Design the middle housing of a fanless 2 kW servo motor, 130 mm square. Measure z from its front face; its rear face is at 114.

- Stator: a steel ring 122.2 ±0.055 across, from z = 21 to 81. It must sit in line with both ends and pass on 28.65 N m and about 80 W from the winding, besides its own heat. The housing may reach 105 °C.
- End castings: 6 mm spigots with O-rings, for bores of 120 (front) and 122 (rear). Each takes four M6 screws at radius 68, at 33.5° and every 90° on.
- Mounting bolts at radius 72.5, on the diagonals, with heads 13 across, pass outside.
- On top, 65 above the axis, sits a connector box. Its gasket needs a flat 20.3 either side of the middle. Its M3 screws are at z = 42.3, 71.7 and 91, 14.7 either side. Under it: an M4 earth screw (z = 53.8, 13 to +X), a 4 mm stator pin (z = 76) and a 14 mm lead hole (z = 91).

We need 20,000 a year, for splashed machines.

The section is the same along the whole length, so I extrude it in 6063-T6 and saw it. One chucking then bores every seat, which keeps stator and ends in line.

The bore is 122 H7 from the rear and narrows to 120 in front of z = 21. That leaves a 1 mm shoulder for the stator to stop against. The ring goes into the heated body, and its 0.2 mm of interference carries torque and heat. The pin in the roof backs it up when the aluminium has grown.

The wall is only 4 mm at the middle of each side. The 3 mm deep cooling grooves therefore start 21 mm out, where the round bore has fallen away and over 4.5 mm remains. That also leaves the gasket its flat.

Between four lugs, 86 wide, the corners drop to a 64.5 radius, which gives the bolt heads 1.5 mm. The M6 holes are tapped 16 deep in the lugs. The M3 holes in the roof go right through, so their screws must seal. Paint stays off the seats, and off the roof round the earth screw, where the earth wire's terminal must sit on bare metal.

CAD program (FreeCAD, mm):

```python
"""Body."""

import math
import FreeCAD as App
import Part
from FreeCAD import Vector

FRAME = 130
LUG_WIDTH = 86
LUG_R = 3.5
NOTCH_R = 1.5
BARREL_R = 64.5  # the round that shows in the four corner notches
TIE_R = 68  # pinwheel of M6 screws that holds the ends on the body
TIE_ANGLE = 33.5
LEAD_IN = 0.5
FLANGE_LENGTH = 18
BODY_LENGTH = 114
BODY_END = FLANGE_LENGTH + BODY_LENGTH
BODY_BORE, FRONT_BORE = 119, 120  # as extruded, and as bored for the flange; behind that it is bored to the stator's size
GROOVE_FIRST, GROOVE_PITCH, GROOVE_WIDE, GROOVE_DEEP, GROOVE_R = 23, 5.3, 3.3, 3, 0.6
TIE_THREAD, TIE_DRILL = 16, 20
WINDOW_AT, WINDOW_D = 109, 14
POWER_AT = 75
FOOT_SCREW_AT = 34
EARTH_SCREW = (-3.2, 13)
SHELL_HOLES = 29.4
SHEET, SHEETS, CORE_AT = 0.5, 120, 39
CORE_LENGTH = SHEET * SHEETS
CORE_END = CORE_AT + CORE_LENGTH
STATOR_D = 122
LOCK_D = 4
LOCK_AT = CORE_END - 5


def polar(r, degrees):
    return r * math.cos(math.radians(degrees)), r * math.sin(math.radians(degrees))


def turned(x, y, degrees):
    c, s = polar(1, degrees)
    return x * c - y * s, x * s + y * c


def profile(points):
    """A closed outline on XZ, mostly the half section of a round piece: (radius, z)."""
    corners = [Vector(r, 0, z) for r, z in points]
    return Part.Face(Part.makePolygon(corners + corners[:1]))


def rounded(points):
    """Edges of an open line with rounded square corners: (x, y, fillet) between two plain ends."""
    edges = []
    start = Vector(*points[0])
    for before, (x, y, r), after in zip(points, points[1:], points[2:]):
        corner = Vector(x, y, 0)
        back = (Vector(before[0], before[1], 0) - corner).normalize()
        ahead = (Vector(after[0], after[1], 0) - corner).normalize()
        middle = corner + (back + ahead) * (r * (1 - math.sqrt(0.5)))
        edges.append(Part.LineSegment(start, corner + back * r).toShape())
        edges.append(Part.Arc(corner + back * r, middle, corner + ahead * r).toShape())
        start = corner + ahead * r
    edges.append(Part.LineSegment(start, Vector(*points[-1])).toShape())
    return edges


TIES = [polar(TIE_R, TIE_ANGLE + 90 * k) for k in range(4)]
SHELL_SCREWS = [turned(SHELL_HOLES / 2, SHELL_HOLES / 2, 90 * k) for k in range(4)]
FOOT_SCREWS = [(FOOT_SCREW_AT, side * SHELL_HOLES / 2) for side in (1, -1)]


def body_section():
    """Four flat lugs on a round barrel; the notches between them clear the mounting bolts."""
    flat, half = FRAME / 2, LUG_WIDTH / 2

    # centre of the notch fillet, tangent to the lug's side and to the barrel
    notch_y = half + NOTCH_R
    notch_x = math.sqrt((BARREL_R + NOTCH_R) ** 2 - notch_y ** 2)
    centre = Vector(notch_x, notch_y, 0)
    outward = Vector(notch_x, notch_y, 0).normalize()
    on_lug = Vector(notch_x, half, 0)
    on_barrel = outward * BARREL_R
    middle = centre - (outward + Vector(0, 1, 0)).normalize() * NOTCH_R

    # two bands of three cooling grooves on each side
    points = [(notch_x, -half), (flat, -half, LUG_R)]
    for y in sorted(side * (GROOVE_FIRST + n * GROOVE_PITCH) for side in (1, -1) for n in range(3)):
        low, high = y - GROOVE_WIDE / 2, y + GROOVE_WIDE / 2
        points += [
            (flat, low, 0.4),
            (flat - GROOVE_DEEP, low, GROOVE_R),
            (flat - GROOVE_DEEP, high, GROOVE_R),
            (flat, high, 0.4),
        ]
    points += [(flat, half, LUG_R), (notch_x, half)]

    def swapped(p):
        return Vector(p.y, p.x, 0)

    quarter = rounded(points) + [
        Part.Arc(on_lug, middle, on_barrel).toShape(),
        Part.Arc(on_barrel, Vector(*polar(BARREL_R, 45)), swapped(on_barrel)).toShape(),
        Part.Arc(swapped(on_barrel), swapped(middle), swapped(on_lug)).toShape(),
    ]
    edges = [e.rotated(Vector(0, 0, 0), Vector(0, 0, 1), 90 * k) for k in range(4) for e in quarter]
    return Part.Face(Part.Wire(edges))


def mouth(bore):
    """A shallow lead-in for an O-ring, as (radius, depth)."""
    return [(bore / 2 + LEAD_IN, 0), (bore / 2, 3 * LEAD_IN)]


BODY_SEATS = [*mouth(STATOR_D), (STATOR_D / 2, BODY_END - CORE_AT), (FRONT_BORE / 2, BODY_END - CORE_AT)]
ROOF_M3 = [(POWER_AT - FLANGE_LENGTH + along, across) for along, across in SHELL_SCREWS + FOOT_SCREWS]
ROOF_EARTH = (POWER_AT - FLANGE_LENGTH + EARTH_SCREW[0], EARTH_SCREW[1])  # inside the gasket
ROOF_WINDOW = (WINDOW_AT - FLANGE_LENGTH, 0)
ROOF_LOCK = (LOCK_AT - FLANGE_LENGTH, 0)  # a plain hole, inside the gasket
ROOF_DEEP = 10


def roof_hole(at, d):
    """A hole down from the top flat, at (along, across)."""
    along, across = at
    return Part.makeCylinder(d / 2, ROOF_DEEP, Vector(across, FRAME / 2, along), Vector(0, -1, 0))


body = body_section().extrude(Vector(0, 0, BODY_LENGTH))
body = body.cut(Part.makeCylinder(BODY_BORE / 2, BODY_LENGTH))
seats = profile([(0, 0), *mouth(FRONT_BORE), *[(r, BODY_LENGTH - deep) for r, deep in BODY_SEATS[::-1]], (0, BODY_LENGTH)])
body = body.cut(seats.revolve(Vector(0, 0, 0), Vector(0, 0, 1), 360))

for d, deep in ((6, TIE_THREAD), (5, TIE_DRILL)):
    body = body.cut([Part.makeCylinder(d / 2, 2 * deep, Vector(x, y, z - deep)) for x, y in TIES for z in (0, BODY_LENGTH)])

holes = [roof_hole(at, 3) for at in ROOF_M3]
holes.append(roof_hole(ROOF_EARTH, 4))
holes.append(roof_hole(ROOF_WINDOW, WINDOW_D))
holes.append(roof_hole(ROOF_LOCK, LOCK_D))
body = body.cut(holes)

result = body
Part.show(result)
```
